- What the fingers hold to pull a small centrifuge rotor off its hub, and to press it on again.
- It stands on the rotor's flat acetal top, on the axis, and stays there for good. A ring there, 19 mm in diameter and 1.5 mm high, centres it.
- Inside that ring, the hub's nose rises 6 mm above the flat, and two spring fingers, 4 mm high, need a clear diameter of 13 mm to spread.
- The flat is 29 mm wide between two rows of tubes, whose caps lean inward.
- Pull: up to 30 N. Speed: 6,000 rpm, so it must be evenly round.
- Washed in mild soap. One per machine, 20,000 a year.

The nose and spring fingers need cover as well as room, so the grip is a hollow cap. It is 22 mm across, which keeps it clear of the leaning tube caps, and 8 mm high. The ceiling is 6.5 mm up and clears the nose by 0.5 mm, which leaves a top 1.2 mm thick under its dish.

I mould it in acetal, the same material as the rotor, so that the two can be welded ultrasonically round the ring. A screw or clip would add a gap to wash and a risk of unbalance. The bore is 19 mm at the rim, to fit the ring. A bore that follows the ring's taper all the way up has no interference, so the ultrasound has nothing to melt and the weld can't be trusted with the pull. This one therefore steps in to 18.4 mm from 0.5 mm above the rim upward: the first 0.5 mm centres the grip, and the next 1 mm melts its way down the ring with 0.3 mm of interference a side. A weld 1 mm deep round the 19 mm ring has an area of about 59 mm², so the 30 N pull loads it with 0.5 N/mm², about a hundredth of what solid acetal bears in shear.

The shape is fully round, with slight taper inside and out, so a plain open-and-shut mould releases it. The top edge is rounded by 1 mm for the fingers, and the top has a 0.3 mm dish.

The model, in OpenSCAD:

```openscad
// Rotor grip.

$fn = 96;

GRIP_D = 22;
GRIP_H = 8;
GRIP_WALL = 1.5;
GRIP_DISH = 0.3;
WELD_LEAD = 0.5;  // height of the bore's mouth, which centres the grip on the ring
WELD_BITE = 0.3;  // interference a side above the mouth, for the ultrasound to melt
eps = 0.01;

// Cone on z = 0 with its top edge rounded; its taper runs on below z = 0 by "below"
module rounded_cone(r1, r2, h, fillet, below = 0) {
    taper = (r1 - r2) / h;
    foot = below + 2 * fillet;
    foot_r = r1 + taper * foot;

    rotate_extrude()
        intersection() {
            offset(r = fillet) offset(delta = -fillet)
                polygon([[-foot_r, -foot], [foot_r, -foot], [r2, h], [-r2, h]]);
            translate([0, -below]) square([r1 + 1, h + below + 1]);
        }
}

module rotor_grip() {
    mouth_r = GRIP_D / 2 - GRIP_WALL;
    bore_r = mouth_r - WELD_BITE;
    dish_r1 = GRIP_D / 2 - 3.5;
    dish_r2 = GRIP_D / 2 - 1.5;

    difference() {
        rounded_cone(GRIP_D / 2, GRIP_D / 2 - 0.2, GRIP_H, 1);
        rounded_cone(bore_r, bore_r - 0.2,
                     GRIP_H - GRIP_WALL, 0.5, below = eps);
        translate([0, 0, -eps])
            cylinder(r1 = mouth_r, r2 = mouth_r - 0.01, h = WELD_LEAD + eps);
        translate([0, 0, GRIP_H - GRIP_DISH])
            cylinder(r1 = dish_r1,
                     r2 = dish_r2 + (dish_r2 - dish_r1) * eps / GRIP_DISH,
                     h = GRIP_DISH + eps);
    }
}

rotor_grip();
```
